A cylinder raises this plate, with a furnace shutter's swing gear, by 15 mm to 2 mm below a fixed plate. In mm from the swing axis it carries the pivot's Ø50 flange (66 N m) at the origin, guide bushes (four M5 on Ø51) at (-161, 8) and (109, -10), the lift cylinder (633 N) at (-108.5, 0), the swing cylinder's rocker on pins at (-175 and -90, -40.7), a stop block at (-30, 22.5), lock block and bracket at (54 and 90, 25.5), hose holders along y 42, a switch dog at x -218.5, a wire clip (M4) on the right end at y -35, and two switches set along tangents of radius 53.5 at 180° and -20°. From the fixed plate hang Ø40 x 10 guide heads, Ø10 screw heads at (-75, -14 and 36.5) and (70.5, -52 and 14), a Ø7 bolt at (127, -46) and a switch bracket at (-212, -27); over the pivot the fixed plate has a Ø31 window; 120 a year, 1 kg, clean-room air.

Whatever hangs from the fixed plate has to pass into this one. The guide heads are 10 deep and enter Ø42 openings; against a closed plate they would end the lift 8 mm early. The screw heads get 13 mm openings, the bolt Ø8, and a notch in the left end clears the switch bracket.

I mill the plate from 10 mm 6061 and anodise it. The blank of 335 cm³ weighs 0.9 kg. Steel would make it 2.6 kg, all of which the cylinder has to raise.

The pivot centres in an Ø8 hole, with four screws from above on Ø18. Their heads stand 5 mm above the top and rise 3 mm into the fixed plate's window. The rocker turns in an Ø12 bush hole; its second pin runs in a slot 8.5 wide, which lets it swing but carries its far end.

The switch slots are 3.4 wide, with a step 6.5 wide and 3.4 deep that sinks the M3 heads below the top. Holders, dog and wire clip screw into the edges. The notch's corners have radius 5.5, for a 10 mm cutter.

CAD program (CadQuery, mm):

```python
"""Lift plate."""

import math
import cadquery as cq

PITCH = {2: 0.4, 3: 0.5, 4: 0.7, 5: 0.8, 6: 1, 8: 1.25}
CLEAR = {2: 2.4, 3: 3.4, 4: 4.5, 5: 5.5, 6: 6.6, 8: 9}
COUNTERBORE = {3: (6.5, 3.4), 4: (7.5, 4.4), 5: (9.5, 5.4), 6: (11, 7)}  # across, deep
BLIND = {2: 5, 3: 7, 4: 8, 5: 8.5, 6: 10}  # the usual depth of a blind thread
CORNER = 5.5
FIXING_ROOM = 13
MID_FIXINGS = [(-75, 36.5), (-75, -14), (70.5, 14), (70.5, -52)]
SLOT_R, SLOT_ANGLES, SLOT_SHIFTS = 53.5, (180, -20), (-2, -0.5)  # setting slots in both plates, square to a radius of the swing axis
SLOT_L = 41.5
GUIDES = [(-161, 8), (109, -10)]
GUIDE_ROOM = 42
BUSH_PCD = 51
LIFT_X = (-212, 138)
LIFT_Y = (-52, 42)
LIFT_T = 10
LIFT_NOTCH_X, LIFT_NOTCH_Y, PRONG_HOLE_AT = -193, (-36.5, 12), (-200.5, -45)
RAM_AT = (-108.5, 0)
RAM_PITCH = 40
ROD_ROOM = 22
CATCH_AT = (127, -46)
CATCH_HOLE = 8
SHAFT_SPIGOT = 8
SHAFT_PCD = 18
CRANK_R = 47
CRANK_ANGLE = -120
PIN_Y = CRANK_R * math.sin(math.radians(CRANK_ANGLE))
ROCKER_X = -175
ROCKER_PINS = (0, 85)
SLIDE_W = 8.5
SLIDE_L = 9
SLIDE_WASHER_D = 16
SLIDE_WASHER_T = 1.6
SLIDE_SEAT = SLIDE_WASHER_D + 1
ROCKER_HEAD_H = 2.5
ROCKER_BUSH_D = 12
ROCKER_FLANGE_T = 1.5
ROCKER_SEAT = (15, ROCKER_HEAD_H + ROCKER_FLANGE_T)
STOP_ARM = 30
STOP_GAP = 9.5
STOP_T = 12
STOP_SCREWS = 12
LOCK_Y = 25.5
LOCK_BLOCK_X = 54
LOCK_BLOCK_SCREWS = 23
LOCK_X = 90
LOCK_FOOT_HOLES = [(12, -4), (12, 4)]
LIFT_DOG_X = -218.5
LIFT_DOG_SCREWS = (28.5, 37.5)
LOBE_FRONT = 7
HOLDERS = (115, 56, 3, -50, -145)
HOLDER_SCREWS = 16
END_CLIP_Y = -35


def circle(d, count, start=0, at=(0, 0)):
    turns = [math.radians(start + 360 * k / count) for k in range(count)]
    return [(at[0] + d / 2 * math.cos(a), at[1] + d / 2 * math.sin(a)) for a in turns]


def square(side, at=(0, 0)):
    return circle(side * math.sqrt(2), 4, 45, at)


STOP = (-STOP_ARM, LOBE_FRONT + STOP_GAP + STOP_T / 2)
BUSH_SCREWS = [p for at in GUIDES for p in circle(BUSH_PCD, 4, 45, at)]
BLOCK_SCREWS = circle(STOP_SCREWS, 2, 0, STOP) + circle(LOCK_BLOCK_SCREWS, 2, 90, (LOCK_BLOCK_X, LOCK_Y))
LOCK_BRACKET_SCREWS = [(LOCK_X + x, LOCK_Y + y) for x, y in LOCK_FOOT_HOLES]
HOLDER_HOLES = [x + s * HOLDER_SCREWS / 2 for x in HOLDERS for s in (-1, 1)]
LIFT_TAPS = {3: LOCK_BRACKET_SCREWS, 5: BUSH_SCREWS + square(RAM_PITCH, RAM_AT)}
LIFT_EDGE_TAPS = [
    (3, cq.Workplane("ZX", origin=(0, LIFT_Y[1], 0)), [(LIFT_T / 2, x) for x in HOLDER_HOLES]),
    (4, cq.Workplane("ZY", origin=(LIFT_DOG_X, 0, 0)), [(LIFT_T / 2, y) for y in LIFT_DOG_SCREWS]),
    (4, cq.Workplane("YZ", origin=(LIFT_X[1], 0, 0)), [(END_CLIP_Y, LIFT_T / 2)]),
]
SHAFT_SCREWS = circle(SHAFT_PCD, 4)


def setting_slots(wide, deep):
    """The open switch's post slides in the first, the closed switch's in the second."""
    slots = cq.Workplane("XY")
    for angle, shift in zip(SLOT_ANGLES, SLOT_SHIFTS):
        slot = (
            cq.Workplane("XY", origin=(SLOT_R, shift, LIFT_T))
            .slot2D(SLOT_L + wide, wide, 90)
            .extrude(-deep)
            .rotate((0, 0, 0), (0, 0, 1), angle)
        )
        slots = slots.add(slot)
    return slots.combine()


def rocker_slot(wide, deep, run_out=0):
    """The way of the rocker's second pin; run_out lengthens it toward the front edge."""
    return (
        cq.Workplane("XY", origin=(ROCKER_X + ROCKER_PINS[1], PIN_Y - run_out / 2, LIFT_T))
        .slot2D(SLIDE_L + run_out + wide, wide, 90)
        .extrude(-deep)
    )


(x0, x1), (y0, y1), xn, (yn0, yn1) = LIFT_X, LIFT_Y, LIFT_NOTCH_X, LIFT_NOTCH_Y
top = cq.Workplane("XY", origin=(0, 0, LIFT_T))

plate = (
    cq.Workplane("XY")
    .polyline([(x0, y0), (x1, y0), (x1, y1), (LIFT_DOG_X, y1), (LIFT_DOG_X, yn1), (xn, yn1), (xn, yn0), (x0, yn0)])
    .close()
    .extrude(LIFT_T)
    .edges("|Z")
    .filter(lambda e: abs(e.Center().x - xn) < 0.1)
    .fillet(CORNER)
)

# this hole opens to the edge
plate = (
    plate.copyWorkplane(top)
    .center(MID_FIXINGS[0][0], MID_FIXINGS[0][1] + FIXING_ROOM / 2)
    .slot2D(2 * FIXING_ROOM, FIXING_ROOM, 90)
    .cutBlind(-LIFT_T)
)

for d, places in (
    (GUIDE_ROOM, GUIDES),
    (ROD_ROOM, [RAM_AT]),
    (SHAFT_SPIGOT, [(0, 0)]),
    (CLEAR[5], SHAFT_SCREWS),
    (CATCH_HOLE, [CATCH_AT, PRONG_HOLE_AT]),
    (FIXING_ROOM, MID_FIXINGS[1:]),  # room for the heads of the furnace's screws
    *LIFT_TAPS.items(),
):
    plate = plate.copyWorkplane(top).pushPoints(places).hole(d)

plate = plate.copyWorkplane(top).pushPoints([(ROCKER_X, PIN_Y)]).cboreHole(ROCKER_BUSH_D, *ROCKER_SEAT)
plate = plate.cut(rocker_slot(SLIDE_W, LIFT_T))
plate = plate.cut(rocker_slot(SLIDE_SEAT, ROCKER_HEAD_H + SLIDE_WASHER_T, SLIDE_SEAT))
plate = plate.copyWorkplane(top).pushPoints(BLOCK_SCREWS).cboreHole(CLEAR[4], *COUNTERBORE[4])
plate = plate.cut(setting_slots(CLEAR[3], LIFT_T)).cut(setting_slots(*COUNTERBORE[3]))

# blind threads, their core holes two pitches deeper
for d, edge, places in LIFT_EDGE_TAPS:
    plate = (
        plate.copyWorkplane(edge)
        .pushPoints(places)
        .cboreHole(d - PITCH[d], d, BLIND[d], BLIND[d] + 2 * PITCH[d])
    )

result = plate
```
